The lid of a sweeping robot is a formed ABS shell, only 2.5 mm thick at the flat where its hinges and buttons sit. Something must back it there. Origin: the stop button's axis; x rearward, y to the right.

- The stop switch needs a 22.5 mm hole at the origin, and its ring nut clamps from below. A hand may hit it with 200 N.
- The start button, 32 mm across, is at x 71, y -117.
- Two friction hinges of 3 N m each have pads of 40 x 52 mm at x 75, y 180 each side. Each pad has two 4.5 mm holes, at (-12, -15) and (12, 15) from its centre.
- The hinges' axis is at x 137, and the lid must stay up where it is left.
- No screw may show on top.
- Room: the lid slopes from x -70 forward; its inner walls are at x 99 and 253 mm to each side.
- 400 a year.

One plate under both hinges and the stop button turns three local loads into one spread over a bonded face. It is 150 x 420 mm with 8 mm corners, cut by laser from 3 mm 5052-H32.

Aluminium keeps the lid light: 0.5 kg, where steel would weigh 1.5 kg and add about 1.1 N m to the 6 N m that the hinges can hold.

If the plate alone spans the 360 mm between the hinges, a 200 N blow gives 18 N m. Through the 22.5 mm hole the section is 191 mm3, so the stress is 94 MPa, about half the yield.

Four plain 4 mm holes take clinch studs for the hinges, so nothing passes through the lid's skin. The start button has a 33 mm hole, 1 mm over its size, because the lid's own hole locates it.

The part in CadQuery (millimetres):

```python
"""Lid plate. Carries the hinges' friction and a blow on the stop button, which the formed lid alone would not.

Here x counts from the robot's nose, so the stop button's axis is at x 503; z = 0 is the plate's underside.
"""

import cadquery as cq

SIDES = (-1, 1)  # left, right

STOP_AT, STOP_HOLE, START_AT, START_D = (503, 0), 22.5, (574, -117), 32
HINGE_Y, HINGE_PAD_X = 180, 578
LID_PLATE, LID_PLATE_X = (150, 420, 3), 523  # a plate bonded inside the lid
LID_STUDS = [(HINGE_PAD_X + 12 * k, s * HINGE_Y + 15 * k) for s in SIDES for k in SIDES]

plate = (
    cq.Workplane("XY")
    .box(*LID_PLATE, centered=(True, True, False))
    .edges("|Z")
    .fillet(8)
    .translate((LID_PLATE_X, 0, 0))
)
holes = (
    cq.Workplane("XY")
    .pushPoints([STOP_AT])
    .circle(STOP_HOLE / 2)
    .pushPoints([START_AT])
    .circle((START_D + 1) / 2)
    .pushPoints(LID_STUDS)
    .circle(4 / 2)  # plain, for clinch studs
    .extrude(LID_PLATE[2])
)

result = plate.cut(holes)
```
